This is one of two posts that carry the top rail of a rolling easel. We need 40 a year.

- Datum: the top face of the easel's cross tube, 15 mm square, on which the post is welded.
- Rail: 20 mm square slotted profile. Its back lies flat on the post's front face, with its centre 1,267 mm above the datum.
- In the rail's slot sits an M5 nut, threaded from 0.8 to 4.8 mm behind the rail's face. The rail itself isn't drilled, so the screw is driven from behind.
- A backrest tube is welded to the post's inner side, centred 1,085 mm up.
- Load: the easel tips before 30 N is pushed or pulled at the rail; take all of it on one post.
- People grip the post to roll the easel. Indoor use.

A force of 30 N at 1,267 mm gives 38 N m at the weld. Square tube of 15 mm with a 1.5 mm wall has a section modulus of 319 mm³, so the stress is 119 MPa, about half of S235's yield. The post is sawn to 1,277 mm, which brings its top level with the rail's.

The screw hole lies 10 mm below the top. It is 5.5 mm in the front wall and 9 mm in the rear one, so an M5 cap screw's 8.5 mm head passes through the back and clamps on the front wall alone. Clamping across both walls would squeeze the tube. An M5 x 6 screw then reaches 4.5 mm into the rail, nearly all of the nut's thread.

The top stays open, so its edges are broken 0.4 mm inside and out for the hands that roll the easel.

The model, in FreeCAD:

```python
"""Upright."""

import FreeCAD as App
import Part
from FreeCAD import Vector

M5_CLEAR = 5.5
TUBE, TUBE_WALL = 15, 1.5
END_BREAK = 0.4  # at 45 degrees, inside and out, on the open top end
UPRIGHT_HOLE = 9
PAD_T = 2
CASTOR_H = 32
FOOT_Z = CASTOR_H + PAD_T + TUBE / 2
FOOT_TOP = FOOT_Z + TUBE / 2
RAIL = 20
RAIL_Z = 1331
RAIL_TOP = RAIL_Z + RAIL / 2
UPRIGHT_L = RAIL_TOP - FOOT_TOP - TUBE


def rod(d, z):
    """A cylinder between two heights."""
    return Part.makeCylinder(d / 2, z[1] - z[0], Vector(0, 0, z[0]))


def across(width, middle=0):
    return middle - width / 2, middle + width / 2


def tube(w, h, length, wall=TUBE_WALL):
    """Its corners' radius is its wall."""
    outer = Part.makeBox(w, h, length, Vector(-w / 2, -h / 2, 0))
    corners = [e for e in outer.Edges if abs(e.CenterOfMass.z - length / 2) < 0.001]
    outer = outer.makeFillet(wall, corners)
    inner = Part.makeBox(w - 2 * wall, h - 2 * wall, length, Vector(wall - w / 2, wall - h / 2, 0))
    return outer.cut(inner)


def break_top(shape, z):
    """Takes the saw's burr and the sharp corner off every edge of the top end."""
    return shape.makeChamfer(END_BREAK, [e for e in shape.Edges if abs(e.CenterOfMass.z - z) < 0.001])


ALONG_Y = App.Rotation(Vector(1, 0, 0), -90)

upright = break_top(tube(TUBE, TUBE, UPRIGHT_L), UPRIGHT_L)
hole_place = App.Placement(Vector(0, 0, UPRIGHT_L - RAIL / 2), ALONG_Y).toMatrix()
upright = upright.cut(rod(M5_CLEAR, across(TUBE)).transformed(hole_place))
# lets the screw's head through to the front wall
upright = upright.cut(rod(UPRIGHT_HOLE, (0, TUBE / 2)).transformed(hole_place))

result = upright
Part.show(result)
```
